Inside a sheet steel cabinet, electrics share the space with oxygen and propane fittings, and this piece must keep any leak away from them for good. From the middle of the cabinet's foot and its front face, the inside runs from x = -283 to 283, begins at a height of 2 mm and is 2 to 196 mm deep. The electrics fill the lower left, up to x = 160 and a height of 408. Gas hoses pass over them no lower than 432, then curve down the right side on radii of up to 70 mm, no nearer than x = 195 below a height of 370. The adjoining walls, floor and rear frame are 2 to 4 mm steel; the front wall is bent round into the side walls on an inner radius of 2 mm. There is no load beyond its own weight, and 60 are needed a year.

Every joint or hole in this wall is a possible leak, so it is one sheet with one bend and no opening at all. Cables and hoses go round by other ways. DC01 steel, 2 mm thick, matches the cabinet's walls, so it can be welded to them along every edge without burning through.

The upright leg has its outer face at x = 168 and the level leg its top at 420 mm. Both run in the narrow gap between electrics and hoses: 6 and 10 mm clear of the electrics on the inside, 27 and 12 mm clear of the hoses' runs outside, and a few millimetres where a hose curves past the bend. On the right this leaves a shaft 115 mm wide for the hoses.

The sheet is 194 mm deep, from the front wall to the rear frame, so both edges can be seal-welded. The bend's inner radius is 2 mm.

CAD program (FreeCAD, mm):

```python
"""Partition. Seal-welded along all its edges, and without a hole."""

import FreeCAD as App
import Part
from FreeCAD import Vector

SHEET_T = 2
CABINET_W = 570
CABINET_D = 200
FRAME_T = 4
PARTITION_X = 168
PARTITION_Z = 420


def folded(line, thickness, radius, span):
    """A sheet with one bend, over span in y: line follows its outer face in (x, z), up and then towards -x."""
    (x, bottom), (_, top), (end, _) = line
    corners = [
        (x, bottom),
        (x, top),
        (end, top),
        (end, top - thickness),
        (x - thickness, top - thickness),
        (x - thickness, bottom),
    ]
    points = [Vector(px, span[0], pz) for px, pz in corners]
    sheet = Part.Face(Part.makePolygon(points + points[:1])).extrude(Vector(0, span[1] - span[0], 0))
    middle = (span[0] + span[1]) / 2
    sheet = rounded(sheet, Vector(x, middle, top), radius + thickness)
    return rounded(sheet, Vector(x - thickness, middle, top - thickness), radius)


def rounded(shape, center, radius):
    """Fillets the edge that has its middle at center."""
    edges = [e for e in shape.Edges if e.CenterOfMass.distanceToPoint(center) < 1e-3]
    return shape.makeFillet(radius, edges)


CABINET_IN = CABINET_W / 2 - SHEET_T

rear = CABINET_D - FRAME_T
partition = folded([(PARTITION_X, SHEET_T), (PARTITION_X, PARTITION_Z), (-CABINET_IN, PARTITION_Z)], SHEET_T, 2, (SHEET_T, rear))
partition = rounded(partition, Vector(-CABINET_IN, SHEET_T, PARTITION_Z - SHEET_T / 2), 2)

result = partition
Part.show(result)
```
